To start a wrap, two jaws close on the end of a film web and hold its whole width. This note is for the one that swings through 180 degrees.

All sizes are from its turning axis, which lies level. The jaw is welded to a 20 mm shaft. Upright, it meets the other jaw in the plane through the axis; that jaw begins 23 mm from the axis. The web then stands from 36 to 536 mm above the axis. A rubber strip, 5 mm thick and 20 mm wide, will be glued to the gripping side, and its surface must lie in that plane. At rest the jaw lies flat, gripping side up, over a guard that is 24 mm below the axis.

The drive turns it with up to 36 N m, at 60 degrees a second. The film pulls it open with 21 N m at most. One per machine, 40 machines a year.

The jaw is a finger that is bent from its root. It must be longer than the web is high, yet fit in the 24 mm over the guard.

I cut it in one piece from 20 mm mild steel plate, with the plate's thickness as the width for the rubber. The finger reaches 555 mm, 19 mm past the web's top edge. At the root its gripping face lies 5 mm behind the axis plane, so the rubber's surface comes exactly into it there.

Bending falls off toward the tip, so the finger tapers from 15 mm at the root to 11 mm. At the root, 36 N m over 20 x 15² / 6 = 750 mm³ gives 48 MPa.

The finger is bowed toward the other jaw, at the same depth, by 2.5 mm at the tip. The drive turns it at the root only, while the film's 21 N m, spread over the web's height, bends the tip back by about 1.4 mm: a straight finger would grip the foot of the web and part at its top. The other 1.1 mm of the bow is pressed out between the two jaws, 0.55 mm in each. Spread evenly, 36 N m bends this jaw by 2.4 mm, and the other is as slender, so that takes 8 N m. The tip touches first, and with 21 + 8 = 29 N m of the drive's 36 the rest has closed after it. The rubber's surface is then within 0.6 mm of the axis plane at the tip.

Much more bow would hold less. The full 36 N m bends this jaw by 2.4 mm, and the 15 N m that the film leaves bends the other by 1.0 mm. That makes 3.4 mm, and beyond it the lower part of the web would stay loose. Nor would a straight slope help, as the jaw would only stop at another angle. So the bow follows the curve in which the load bends the finger. It is cut with the outline, and the rubber bends along it as it is glued.

Round the shaft stands a boss of 40 mm diameter, with a 20.4 mm hole for welding. Boss and finger both reach 20 mm below the axis and clear the guard by 4 mm. Cutting finger and boss together saves a joint at the most loaded place.

The model, in CadQuery:

```python
"""Front jaw, lying at rest: z runs along its turning axis, y points up, and the finger reaches toward -x."""

import cadquery as cq

JAW_T = 20
JAW_L = 555
JAW_PAD = 5
JAW_BACK = 20
JAW_SHAFT = 20
JAW_BOW, BOW_STEPS = 2.5, 10  # at the tip, toward the other jaw; the load presses it straight


def bow(reach):
    """The finger's bow so far from the axis, along the curve in which a load spread over the web bends it."""
    u = (reach - JAW_BACK) / (JAW_L - JAW_BACK)
    return JAW_BOW * ((1 - u) ** 3.5 + 3.5 * u - 1) / 2.5


stations = [JAW_BACK + k * (JAW_L - JAW_BACK) / BOW_STEPS for k in range(1, BOW_STEPS + 1)]
grip = [(-s, bow(s) - JAW_PAD) for s in stations]
back = [(-s, bow(s) + 4 * s / JAW_L - JAW_BACK) for s in stations]

finger = (
    cq.Workplane("XY")
    .polyline([(0, -JAW_PAD), *grip, *back[::-1], (0, -JAW_BACK)])
    .close()
    .extrude(JAW_T)
)
finger = finger.edges("|Z").edges("<X").edges(">Y").fillet(3)
finger = finger.edges("|Z").edges("<X").edges("<Y").fillet(7)

result = (
    cq.Workplane("XY")
    .circle(JAW_BACK)
    .extrude(JAW_T)
    .union(finger)
    .cut(cq.Workplane("XY").circle((JAW_SHAFT + 0.4) / 2).extrude(JAW_T))
)
```
